- Holds the camera that checks a child's pupils, just above a medical tablet on a robot. Datum: centre of the tablet's flat back, (across, up) and distance behind, mm.
- Tablet: M3 threads at (±8, 102) and (±8, 122). Its top edge is at 134.
- Camera: 29 mm cube-like case, 140 g, underside at 140 up, from 28 to 58 behind. Its lens looks forward over the tablet's edge.
- In the camera's underside: M3 threads 8 right, 52 behind and 8 left, 36 behind; plugs, 7 mm across, 9 left, 52 behind and 9 right, 38 behind.
- A hood 35 mm wide goes over the camera.
- It gets knocked and grabbed: allow 50 N down on the camera.
- Wiped with disinfectant. One per robot, 2,000 a year.

The camera stands behind and above its threads, so the basic shape is an angle: a shelf under the camera and a foot down the tablet's back. It is 3 mm S355, laser-cut, bent, drilled and powder coated, since it can be seen.

All load passes the bend between shelf and foot, which is 28 mm wide. 50 N at 42 mm makes 2.1 N m on 42 mm³, or 50 MPa, so a grab doesn't leave the camera squinting.

The shelf's sides are turned down into triangular flanges that stiffen it from front to back. They are 40 mm apart outside and cut open to bars of about 4 to 6 mm, and 12 mm under the bends, so they look light and wipe clean. They stop 8 mm short of the tablet and don't touch it.

The foot reaches down to 94 mm, past the lower pair of screws. Two 8 mm holes in the shelf let the plugs through from below, beside the 3.4 mm screw holes. The plug holes end 1 mm from the side bends and the screw holes 4.3 mm, where two thicknesses, 6 mm, are usual, so bending would pull them out of shape if they were laser-cut before it. These four are drilled after bending, from above in a jig, and deburred before the coating. Openings in the side flanges that started only 5 mm below the same bends would run 39 mm along them, and the bars above them would bend out of true. So they start 12 mm below the bends, at 122 up, and run 29 mm along them, which leaves the top bars 12 mm high under the bend.

The model, in FreeCAD:

```python
"""Camera bracket. A shelf with a foot on the tablet's back and an open strut on each side."""

import FreeCAD as App
import Part
from FreeCAD import Vector

SHELF_V = 140
SHELF_T = 3
CAMERA_BACK = -58
CLEAR = {2.9: 3.4, 3: 3.4, 3.5: 4, 4: 4.5, 5: 5.5, 6: 6.6, 8: 9}


def polygon(points):
    return Part.Face(Part.makePolygon(points + points[:1]))


def bore(points, way, d, deep):
    """Plain holes that start at each point and run along the given way."""
    return [Part.makeCylinder(d / 2, deep, point, way) for point in points]


CAMERA_LEADS = [(-9, -52), (9, -38)]
MOUNT_SCREWS, CAMERA_SCREWS = [(sy * 8, v) for v in (102, 122) for sy in (-1, 1)], [(8, -52), (-8, -36)]
BRACKET_HALF = 20
BRACKET_FOOT = 94


def fold(edge, centre, axis):
    """Bends the sheet at the section through its edge; the inner radius is one thickness."""
    return polygon(edge).revolve(centre, axis, 90)


t, half, under = SHELF_T, BRACKET_HALF - 2 * SHELF_T, SHELF_V - 2 * SHELF_T
back, front = CAMERA_BACK - 3, -2 * t - 2

shelf = Part.makeBox(2 * half, t, -2 * t - back, Vector(-half, SHELF_V - t, back))

# The foot: a bend and the flat after it
foot_bend = fold(
    [Vector(x, y, -2 * t) for x, y in ((-half, SHELF_V - t), (half, SHELF_V - t), (half, SHELF_V), (-half, SHELF_V))],
    Vector(0, under, -2 * t),
    Vector(1, 0, 0),
)
foot = Part.makeBox(2 * half, under - BRACKET_FOOT, t, Vector(-half, BRACKET_FOOT, -t))
corners = [
    e for e in foot.Edges
    if abs(e.CenterOfMass.y - BRACKET_FOOT) < 0.01 and abs(e.CenterOfMass.z + t / 2) < 0.01
]
foot = foot.makeFillet(3, corners)

# One side's bend and strut, mirrored for the other
side_bend = fold(
    [Vector(half, y, z) for y, z in ((SHELF_V - t, back), (SHELF_V, back), (SHELF_V, front), (SHELF_V - t, front))],
    Vector(half, under, 0),
    Vector(0, 0, -1),
)
inside = BRACKET_HALF - t
outline = [(under, back), (under, front), (BRACKET_FOOT, front), (BRACKET_FOOT, front - 3), (under - 5, back)]
strut = polygon([Vector(inside, y, z) for y, z in outline]).extrude(Vector(t, 0, 0))
opening = [(under - 12, back + 20), (under - 12, front - 4), (BRACKET_FOOT + 8, front - 4)]  # far enough below the bend to leave it true
window = polygon([Vector(inside, y, z) for y, z in opening]).extrude(Vector(t, 0, 0))
window = window.makeFillet(1.5, [e for e in window.Edges if abs(e.CenterOfMass.x - inside - t / 2) < 0.01])
side = [side_bend, strut.cut(window)]
other_side = [s.mirror(Vector(0, 0, 0), Vector(1, 0, 0)) for s in side]

bracket = shelf.multiFuse([foot_bend, foot] + side + other_side).removeSplitter()

holes = bore([Vector(y, v, -t) for y, v in MOUNT_SCREWS], Vector(0, 0, 1), CLEAR[3], t)
# The shelf's four holes lie close to the side bends, and are drilled after bending
holes += bore([Vector(y, SHELF_V - t, n) for y, n in CAMERA_SCREWS], Vector(0, 1, 0), CLEAR[3], t)
holes += bore([Vector(y, SHELF_V - t, n) for y, n in CAMERA_LEADS], Vector(0, 1, 0), 8, t)

result = bracket.cut(holes)
Part.show(result)
```
